- Bolts a servo motor to its machine and carries the front shaft bearing.
- All depths run rearward from the mounting face.
- Machine side: 55 mm square, four M5 screws on a 63 mm circle, pilot 40 j6 standing 2.5 mm forward.
- Bearing 28 x 8 mm, front face at 8 mm, put in from the front. It fixes the shaft both ways and carries 237 N radially.
- An optional seal, 30 mm outside and 7 mm long, sits flush with the pilot's end.
- Motor body: face at 9 mm, bore 50.2 H7, M3 threads at (±14.6, 23.6) and (±23.6, -14.6). The joint must keep dust out.
- The winding starts at 19 mm. A 16 mm shaft collar turns behind the bearing.
- Nothing may stand proud of the mounting face but the pilot.
- Volume: 10,000 a year.

Pilot, mounting face and bearing seat must run true to each other, so I turn all three in one chucking. The blank is an A380 die casting, which gives the pockets behind the face at no machining cost.

The bearing drops in from the front onto a lip of 24 mm bore, and a circlip in a 29.4 mm groove holds it. Ahead of that, the seal's seat is 30 mm across and 7 mm deep.

A hub round the bearing runs back to 18 mm, 1 mm short of the winding. Four cored pockets between hub and spigot leave 2 mm ribs and a 3.5 mm web, which keeps the casting's sections even. Blind cored holes do the same at the corners' free sides.

The rear spigot is 50.18 mm and carries an O-ring. The M3 heads sit in counterbores 3.5 mm deep, so a 3 mm head stays below the mounting face.

The model, in CadQuery:

```python
"""Front flange."""

import math
import cadquery as cq

SIDE = 55
FLANGE_T = 9
DRAFT, CORE_DRAFT = 1, 3  # castings, outside and inside
LEAD_IN = 0.5
SLIP = 0.02  # play of a spigot, js6 in H7
FLANGE_R, FLANGE_FACE_D = 3, 74  # outside that circle the corners are chamfered
MOUNT_PCD, MOUNT_HOLE = 63, 5.8
PILOT_D, PILOT_H = 40, 2.5
SEAL_SEAT_D, SEAL_SEAT_AT = 30, 4.5  # for the optional 12 x 30 shaft seal, whose lip runs on the shaft's ground land
M3_CLEAR = 3.4
FRONT_SCREWS = [(-14.6, 23.6), (14.6, 23.6), (-23.6, -14.6), (23.6, -14.6)]
COUNTERBORE_D, COUNTERBORE_DEEP = 5.8, 3.5
BLIND_CORE_D, BLIND_CORE_DEEP = 3.6, 6.5  # keep the flange's walls even on the side of each corner that has no screw
FRONT_BORE = 50.2
SPIGOT_L = 4.5
RING_GROOVE_W = 1.4
RING_GROOVE_DEEP = 0.8
RING_GROOVE_OFF = 1.4
FRONT_BEARING = (12, 28, 8)
FRONT_BEARING_AT = 8
BORE_CLIP_T, BORE_CLIP_GROOVE = 1.2, 29.4  # DIN 472 28 x 1.2
CLIP_PLAY = 0.1  # so that a circlip still snaps in behind the widest bearing
FLANGE_WEB, FLANGE_HUB_D, FLANGE_HUB_L, FLANGE_LIP_D, FLANGE_POCKET_D, RIB_T = 3.5, 33.5, 18, 24, 45, 2


def lean(height, degrees):
    return height * math.tan(math.radians(degrees))


def half_section(*points):
    """The sketch of a round piece, from (radius, z) corners."""
    return cq.Workplane("XZ").polyline(points).close()


def facing_front(z):
    """The workplane at that height that faces the front (-z); its y axis points along -y."""
    return cq.Workplane(cq.Plane(origin=(0, 0, z), xDir=(1, 0, 0), normal=(0, 0, -1)))


def spigot(bore, root, length):
    """(radius, z) along a spigot that enters that bore, with its O-ring groove and lead-in; a negative length points forward."""
    way, r, floor = math.copysign(1, length), (bore - SLIP) / 2, bore / 2 - RING_GROOVE_DEEP
    near, far = root + way * RING_GROOVE_OFF, root + way * (RING_GROOVE_OFF + RING_GROOVE_W)
    return [(r, root), (r, near), (floor, near), (floor, far), (r, far), (r, root + length - way * LEAD_IN), (r - LEAD_IN, root + length)]


def flange_bore():
    """(radius, z) through the flange from the front: seal seat, circlip groove, bearing seat, lip."""
    seal, seat, groove = SEAL_SEAT_D / 2, FRONT_BEARING[1] / 2, BORE_CLIP_GROOVE / 2
    clip, shoulder = FRONT_BEARING_AT - BORE_CLIP_T, FRONT_BEARING_AT + FRONT_BEARING[2] + CLIP_PLAY
    return [(seal + LEAD_IN, -PILOT_H), (seal, LEAD_IN - PILOT_H), (seal, SEAL_SEAT_AT), (seat + LEAD_IN, SEAL_SEAT_AT), (seat, SEAL_SEAT_AT + LEAD_IN),
            (seat, clip), (groove, clip), (groove, FRONT_BEARING_AT + CLIP_PLAY), (seat, FRONT_BEARING_AT + CLIP_PLAY),
            (seat, shoulder), (FLANGE_LIP_D / 2, shoulder), (FLANGE_LIP_D / 2, FLANGE_HUB_L)]


def square_flange():
    """The flange before its corners are chamfered."""
    rim, pocket, hub = FLANGE_T + SPIGOT_L, FLANGE_POCKET_D / 2, FLANGE_HUB_D / 2
    outline = cq.Sketch().rect(SIDE, SIDE).vertices().fillet(FLANGE_R)
    pilot = half_section((0, 0), (PILOT_D / 2, 0), (PILOT_D / 2, LEAD_IN - PILOT_H), (PILOT_D / 2 - LEAD_IN, -PILOT_H), (0, -PILOT_H)).revolve()
    back = half_section((0, FLANGE_T), *spigot(FRONT_BORE, FLANGE_T, SPIGOT_L), (hub, rim), (hub - lean(FLANGE_HUB_L - rim, CORE_DRAFT), FLANGE_HUB_L), (0, FLANGE_HUB_L)).revolve()
    flange = facing_front(FLANGE_T).placeSketch(outline).extrude(FLANGE_T, taper=DRAFT).union(pilot).union(back)

    # Four cored pockets leave ribs between the bearing's hub and the spigot
    pockets = (
        cq.Sketch()
        .circle(pocket)
        .circle(hub + 0.5, mode="s")
        .rect(SIDE, RIB_T, mode="s")
        .rect(RIB_T, SIDE, mode="s")
        .vertices()
        .fillet(1.5)
    )
    flange = (
        flange.copyWorkplane(facing_front(rim))
        .placeSketch(pockets)
        .cutBlind(rim - FLANGE_WEB, taper=CORE_DRAFT)
        .edges(cq.selectors.BoxSelector((-SIDE, -SIDE, FLANGE_WEB - 0.01), (SIDE, SIDE, FLANGE_WEB + 0.01)))
        .fillet(0.8)
    )

    return (
        flange.cut(half_section((0, -PILOT_H), *flange_bore(), (0, FLANGE_HUB_L)).revolve())
        .copyWorkplane(facing_front(0))
        .polarArray(MOUNT_PCD / 2, 45, 360, 4)
        .hole(MOUNT_HOLE)
        .copyWorkplane(facing_front(0))
        .pushPoints([(x, -y) for x, y in FRONT_SCREWS])
        .cboreHole(M3_CLEAR, COUNTERBORE_D, COUNTERBORE_DEEP)
        .copyWorkplane(facing_front(FLANGE_T))
        .pushPoints(FRONT_SCREWS)  # mirrored in y, as the workplane faces the front
        .circle(BLIND_CORE_D / 2)
        .cutBlind(BLIND_CORE_DEEP, taper=CORE_DRAFT)
    )


face, middle = FLANGE_FACE_D / 2, FLANGE_T / 2
corners = half_section((face - 1, -1), (SIDE, -1), (SIDE, FLANGE_T + 1), (face - 1, FLANGE_T + 1), (face + middle, middle)).revolve()

result = square_flange().cut(corners)
```
